Sixty of these first finger segments a year go into a hand prosthesis whose fingers stand 16.4 mm apart. Measured in mm from the bend centre (X to the tip, Z to the back), the segment slides on a fixed arc of hardened steel, the track, 9.3 mm wide with side grooves at radii 9.5 to 11.1 and 7.7 between their floors; its cheeks stop on the arc's ears, 24° above X, when the finger is straight. It carries a ratchet lever 9.8 wide, and 5.2 where it sits on a 2 mm pin at (18.3, 4.7), a 2.1 mm coil spring under the lever's button at X 22.6, two release props on a 1.5 mm pin at (15.2, −4.1), a 2 mm link on a pin at (33.1, 3.8), and the next segment, whose ears are 10.4 apart and whose heels come within 0.02 mm of the front faces of this one's cheeks at the full 73° of bend, on a 4 mm barrel at (29.5, 0). Round the barrel lies a return spring 5.8 across and 7.4 long, whose rear leg bears on the segment; a second 2 mm link passes through from the arc to the palm side, its 1.5 mm pin goes into the arc at (9.9, 2.7) through a hole in one cheek, the lever's pin takes 1.9 kN, 98 N sideways acts 55 mm out, and the segment must be light, bare metal and proof against sweat.

Light, bare and sweat-proof points to titanium, and grade 2 is the cheap grade to buy and mill. Its 275 MPa yield sets the seats. Each cheek gives the lever's pin 2.0 mm of bearing, so 1,900 / (2 × 2 × 2.0) = 237 MPa.

The base is 14 mm wide, which leaves 2.4 mm to the next finger. Two ribs 1.4 mm thick stand inside its cheeks and hook 0.7 mm behind the arc's rails, with 0.1 mm of play. They are the bearing, and the sideways load makes them a tight spot. Bare titanium galls when it slides on steel, and a hard coat on the ribs would no longer be bare metal. So they run on a water-resistant PTFE grease, whose solid particles stay between the faces when the oil is squeezed out. It goes on the ribs before the segment goes on the arc, and into the grooves again whenever the finger is washed: with the finger straight they lie open below the ribs, and bending it carries the ribs through the grease. Ribs left dry will gall.

The inside is hollow for the props and the through link, and the knuckle is open to the palm where that link comes out. A pocket in the back takes the lever. The knuckle narrows to 10.2 mm, so the next segment's ears fit outside it.

Inside corners between walls have radii of 0.8 mm or more for the cutters. Where a wall meets a floor they are square, as an end mill leaves them, and so is the inner root of the rib on the −Y side. The prop pin's hole goes right through, so the pin can be driven out.

The model, in CadQuery:

```python
"""Proximal 65."""

import math
import cadquery as cq

SEGMENT = 29.5
FLEXION, HEEL_SPARE = 73, 0.5  # degrees of bend to the stop, and how many more until the next segment's heels, 0.02 mm off, back it up
RAIL_PLAY = 0.1  # holds the PTFE grease that keeps the titanium ribs from galling on the track
LEAD_IN = 0.3
CORNER, SMALL_CORNER = 0.8, 1.3  # inside corners that the two smallest cutters leave
POCKET_CORNER = 1.6
ROOT_R = 12.25
GROOVE_R = (9.5, 11.1)
WEB_HALF = 3.85
BASE_HALF, RELIEF_HALF, RELIEF_X = 7, 5.2, 14
RIB_ANGLES, RIB_HALF, RIB_ENDS = (24, -42), 4.8, (3.4, 1.8)  # the -Y side's rib ends below the access hole
ACCESS_D, CHEEK_R = 1.7, 8.8  # the hole for the track pin, and the rear edge of its cheek
SHOULDER = (12.3, (12.9, 9))  # the slanted rear edge of its back: radius at its foot, and its top
ROOM_HALF, HOLLOW_HALF, TUNNEL_HALF = WEB_HALF + RAIL_PLAY, 3.8, 3.9  # at the props, in the middle, and in the knuckle
PROP_ROOM = (16.7, -6.35, 5.7)  # front, floor, roof
HOLLOW_Z, MOUTH_SLOT, MOUTH_HALF, MOUTH_ROOF = (-5.2, 1.1), 13, 1.4, 0.5
MOUTH = 9.5  # the knuckle is open to the palm so far back, where the tunnel's cutter reaches
LEG_STEP = 5.15  # the edge that takes the return spring's rear leg
KNUCKLE = ((0, 7.5), (3, 7.15), (5.1, 6))  # y, radius
KNUCKLE_FLAT, HOOD_Z, COIL_ROOM, LINK_NOTCH = 7, 2.2, (-3.9, 2.9, 3.15), ((1.8, 5.9), (3.5, 9))
TAIL_AT, BUTTON_AT, BUTTON_SHARE = 0.55, 0.765, 0.115
LEVER_PIN, PIVOT_AHEAD, PIVOT_Z = 2, 2.1, 4.7
LEVER_PRESS = 0.02
HUB_ROOM = 2.35
LEVER_FLOORS, LEVER_GAP, END_GAP, NECK_PLAY = (4.4, 4.9), 0.25, 0.6, 0.1  # the floors under tail and button
TAIL_HALF, NECK_HALF, BUTTON_HALF = 4.9, 2.6, 4.6
COIL_D = 2.1
COIL_Z = 1.8
PROP_PIVOT = (15.2, -4.1)
PIN_A = (9.9, 2.7)  # on the track
PIN_B, PIN_C = (7.9, -6.6), (3.6, 3.8)  # from the PIP axis
SLOT_HALF = 1.1
PIN = 1.5
EAR_R = 6.1
BELLY = 8
JOINT_GAP = 0.2
POST_D = 4
LEVER_PIVOT = (TAIL_AT * SEGMENT + PIVOT_AHEAD, PIVOT_Z)


def polar(radius, angle, about=(0, 0)):
    return (about[0] + radius * math.cos(math.radians(angle)), about[1] + radius * math.sin(math.radians(angle)))


def bearing(point, about=(0, 0)):
    return math.degrees(math.atan2(point[1] - about[1], point[0] - about[0]))


def swung(point, angle, about=(0, 0)):
    return polar(math.dist(point, about), bearing(point, about) + angle, about)


def shifted(point, x):
    return (point[0] + x, point[1])


def crank_turn(pivot, pin, anchor, moved):
    """How far a crank flexes when the far end of its link goes from anchor to moved."""
    link, crank, span = math.dist(pin, anchor), math.dist(pin, pivot), math.dist(moved, pivot)
    opening = math.degrees(math.acos((span**2 + crank**2 - link**2) / (2 * span * crank)))
    return (bearing(pin, pivot) - bearing(moved, pivot) - opening + 180) % 360 - 180


def faired(rows, count):
    """Rows at even steps, on curves that pass through the given ones without overshoot."""
    steps = [math.hypot(b[0] - a[0], max(abs(v - u) for u, v in zip(a[1:], b[1:]))) for a, b in zip(rows, rows[1:])]
    rates = [[(v - u) / h for u, v in zip(a, b)] for a, b, h in zip(rows, rows[1:], steps)]
    slopes = [rates[0], *([2 * p * q / (p + q) if p * q > 0 else 0 for p, q in zip(a, b)] for a, b in zip(rates, rates[1:])), rates[-1]]
    out = []
    for i in range(count):
        s, k = i * sum(steps) / (count - 1), 0
        while k < len(steps) - 1 and s > steps[k]:
            s, k = s - steps[k], k + 1
        t, h = s / steps[k], steps[k]
        out.append([(1 + 2 * t) * (1 - t) ** 2 * a + t * (1 - t) ** 2 * h * p + t * t * (3 - 2 * t) * b + t * t * (t - 1) * h * q
                    for a, b, p, q in zip(rows[k], rows[k + 1], slopes[k], slopes[k + 1])])
    return out


def hoop(points):
    edge = cq.Edge.makeSpline([cq.Vector(*p) for p in points], periodic=True, parameters=list(range(len(points) + 1)))
    return cq.Wire.assembleEdges([edge])


def limb(rows, count=10):
    """A smooth solid along X through rows (x, half width, z0, z1, n); n is 2 for an ellipse and 4 for a full section."""
    def section(x, half, z0, z1, n):
        ways = [polar(1, 15 * k - 90) for k in range(24)]
        reach = [(abs(c) ** n + abs(s) ** n) ** (-1 / n) for c, s in ways]
        return hoop([(x, half * c * r, (z0 + z1) / 2 + (z1 - z0) / 2 * s * r) for (c, s), r in zip(ways, reach)])
    return cq.Workplane(obj=cq.Solid.makeLoft([section(*row) for row in faired(rows, count)]))


def block(x0, x1, half, z0, z1):
    return cq.Workplane("XY", origin=(x0, 0, z0)).box(x1 - x0, 2 * half, z1 - z0, centered=(False, True, False))


def side_profile(points):
    """A polygon seen from the side, cut right across the finger."""
    return cq.Workplane("XZ").polyline(points).close().extrude(10, both=True)


def cross_hole(at, diameter, y0=-10, y1=10):
    return cq.Workplane("XZ", origin=(at[0], y0, at[1])).circle(diameter / 2).extrude(y0 - y1)


def belly_line(turn=0, x=0):
    """The middle segment's flat belly, tangent to its ears; flexed by turn, it is the face that the heels meet."""
    foot = polar(EAR_R + 0.1, BELLY - 90 - turn, (x, 0))
    return foot, polar(12, BELLY - turn, foot)


def neck_corner(middle, rx, ry, neck):
    """The round corner between neck and button: the ellipse's angle where it ends, that point, its middle and its foot on the neck."""
    low, high = 0, 90
    for _ in range(50):
        angle = (low + high) / 2
        c, s = polar(1, angle)
        touch = (middle - rx * c, ry * s)
        lean = bearing((ry * c, -rx * s))  # from the corner's centre to the ellipse
        centre = polar(-CORNER, lean, touch)
        if centre[1] < neck + CORNER:
            low = angle
        else:
            high = angle
    return angle, touch, polar(CORNER, (lean - 90) / 2, centre), (centre[0], neck)


def lever_pocket():
    """The lever's pocket seen from the back of the finger: tail, neck and button, longer by what the lever swings."""
    a = SEGMENT
    wide, neck = TAIL_HALF + LEVER_GAP, NECK_HALF + NECK_PLAY
    tail, button = TAIL_AT * a - NECK_PLAY + END_GAP, BUTTON_AT * a
    rx, ry = BUTTON_SHARE * a + (END_GAP + LEVER_GAP) / 2, BUTTON_HALF + LEVER_GAP
    angle, touch, mid, foot = neck_corner(button + (END_GAP - LEVER_GAP) / 2, rx, ry, neck)
    wire = (
        cq.Workplane("XY")
        .moveTo(5, wide)
        .lineTo(5, -wide)
        .lineTo(tail, -wide)
        .lineTo(tail, -neck)
        .lineTo(foot[0], -neck)
        .threePointArc((mid[0], -mid[1]), (touch[0], -touch[1]))
        .ellipseArc(rx, ry, angle - 180, 0)
        .ellipseArc(rx, ry, 0, 180 - angle)
        .threePointArc(mid, foot)
        .lineTo(tail, neck)
        .lineTo(tail, wide)
        .close()
        .val()
    )
    corners = cq.selectors.BoxSelector((tail - 1, -10, -1), (tail + 1, 10, 1))
    return cq.Sketch().face(wire).vertices(corners).fillet(CORNER)


def proximal_hollow():
    """The rooms inside the first segment"""
    a = SEGMENT
    front, floor, roof = PROP_ROOM
    # relief behind the ribs, open to back and palm
    inner = GROOVE_R[1] - RAIL_PLAY
    ring = cq.Sketch().push([((inner + 20) / 2, 0)]).rect(20 - inner, 2 * RELIEF_HALF).reset().vertices().fillet(CORNER)
    room = (
        cq.Workplane("XY")
        .placeSketch(ring)
        .revolve(360, (0, 0, 0), (0, 1, 0))
        .intersect(block(0, RELIEF_X, RELIEF_HALF, -12, 12).edges("|Z").fillet(CORNER))
        .union(cq.Workplane("XY").box(2 * ROOT_R, 2 * ROOM_HALF, 24))
    )
    for side, z in zip((1, -1), RIB_ENDS):  # the ribs end short of the grooves' round ends
        room = room.union(
            cq.Workplane("XY", origin=(0, side * RIB_HALF / 2, z)).box(2 * ROOT_R, RIB_HALF, 5, centered=(True, True, False))
        )
    # for the props and the first link
    room = room.union(block(10, front, ROOM_HALF, floor, roof).edges("|X").fillet(SMALL_CORNER))
    room = room.union(block(10, a - MOUTH + POCKET_CORNER, HOLLOW_HALF, *HOLLOW_Z).edges("|X").fillet(POCKET_CORNER))
    for x0, x1, z, corner in ((-MOUTH, 12, MOUTH_ROOF, POCKET_CORNER), (-LEG_STEP, 12, HOOD_Z, SMALL_CORNER), (*COIL_ROOM, SMALL_CORNER)):
        # the knuckle is open to the palm, for link and spring
        room = room.union(block(a + x0, a + x1, TUNNEL_HALF, -12, z).edges("|Z").fillet(corner))
    slot = MOUTH_SLOT - MOUTH_HALF
    room = room.union(
        cq.Workplane("XY", origin=(a - slot / 2, 0, HOLLOW_Z[0] + 1)).slot2D(slot + 2 * MOUTH_HALF, 2 * MOUTH_HALF).extrude(-8)
    )
    # window for the lever's hub
    room = room.union(
        block(RELIEF_X - 1, LEVER_PIVOT[0] + HUB_ROOM, NECK_HALF + NECK_PLAY, 0, 8).edges("|Z").fillet(CORNER)
    )
    for x, z in LINK_NOTCH:  # notch for the second link
        room = room.union(block(a + x, a + x + 8, SLOT_HALF, 0, z).edges("|X").fillet(CORNER))
    # seat of the lever spring
    return room.union(cq.Workplane("XY", origin=(BUTTON_AT * a, 0, COIL_Z)).circle(COIL_D / 2 + 0.2).extrude(4))


def make_proximal():
    """Hollow first segment: ribs that ride in the track's grooves, a pocket for the lever, and the knuckle."""
    a = SEGMENT
    pip, rib = (a, 0), GROOVE_R[0] + RAIL_PLAY
    flexed = crank_turn(pip, shifted(PIN_B, a), PIN_A, swung(PIN_A, FLEXION + HEEL_SPARE))
    foot, far = belly_line(flexed, a)
    (y0, r0), (y1, r1), (y2, r2) = KNUCKLE
    rows = ((6, 7.9, -10, 8.3, 3.2), (12, 7.2, -8.5, 7.8, 3.2), (0.57 * a, 6.35, -7.5, 7.3, 2.8), (0.73 * a, 6.1, -7, 6.9, 2.7), (a - 3, 6.3, -6.8, 7.2, 3), (a - 0.7, 6.3, -6.8, 7.2, 3))
    proximal = (
        limb(rows)
        .intersect(cq.Workplane("XY").box(4 * a, 2 * BASE_HALF, 30))  # the facets at its base
        .cut(side_profile([(0, 0), polar(SHOULDER[0], RIB_ANGLES[0]), SHOULDER[1], (0, 12)]))
        .cut(side_profile([(0, 0), (0, -14), polar(18, RIB_ANGLES[1])]))
        .cut(cross_hole((0, 0), 2 * CHEEK_R))
        .cut(side_profile([foot, far, (a + 5, far[1]), (a + 5, foot[1])]))
        .cut(cross_hole((0, 0), 2 * rib, -RIB_HALF))
        .cut(cross_hole(PIN_A, ACCESS_D, y1=0))
    )
    knuckle = (
        cq.Workplane(cq.Plane((a, 0, 0), (-1, 0, 0), (0, 0, 1)))
        .moveTo(r2, -y2)
        .spline([(r1, -y1), (r0, y0), (r1, y1), (r2, y2)], includeCurrent=True)
        .lineTo(0, y2)
        .lineTo(0, -y2)
        .close()
        .revolve(360, (0, 0, 0), (0, 1, 0))
    )
    proximal = proximal.union(knuckle).cut(cq.Workplane("XY", origin=(a, 0, KNUCKLE_FLAT + 1)).box(8, 12, 2))
    for y in (y2, -y2 - 3):  # room for the middle segment's ears
        proximal = proximal.cut(cross_hole(pip, 2 * (EAR_R + JOINT_GAP), y, y + 3))
    pocket = lever_pocket()
    for floor, end in zip(LEVER_FLOORS, (LEVER_PIVOT[0], a)):
        proximal = proximal.cut(
            cq.Workplane("XY", origin=(0, 0, floor)).placeSketch(pocket).extrude(6).intersect(block(0, end, BASE_HALF, 0, 20))
        )
    proximal = proximal.cut(proximal_hollow()).cut(cross_hole(pip, POST_D))
    for side in (1, -1):  # a lead-in at both ends of the bore
        lead = POST_D / 2 + LEAD_IN
        proximal = proximal.cut(
            cq.Workplane(obj=cq.Solid.makeCone(lead, 0, lead, cq.Vector(a, side * y2, 0), cq.Vector(0, -side, 0)))
        )
    return (
        proximal.cut(cross_hole(shifted(PIN_C, a), PIN))
        .cut(cross_hole(LEVER_PIVOT, LEVER_PIN - LEVER_PRESS))
        .cut(cross_hole(PROP_PIVOT, PIN))  # right through, so that the pin can be driven out
    )


result = make_proximal()
```
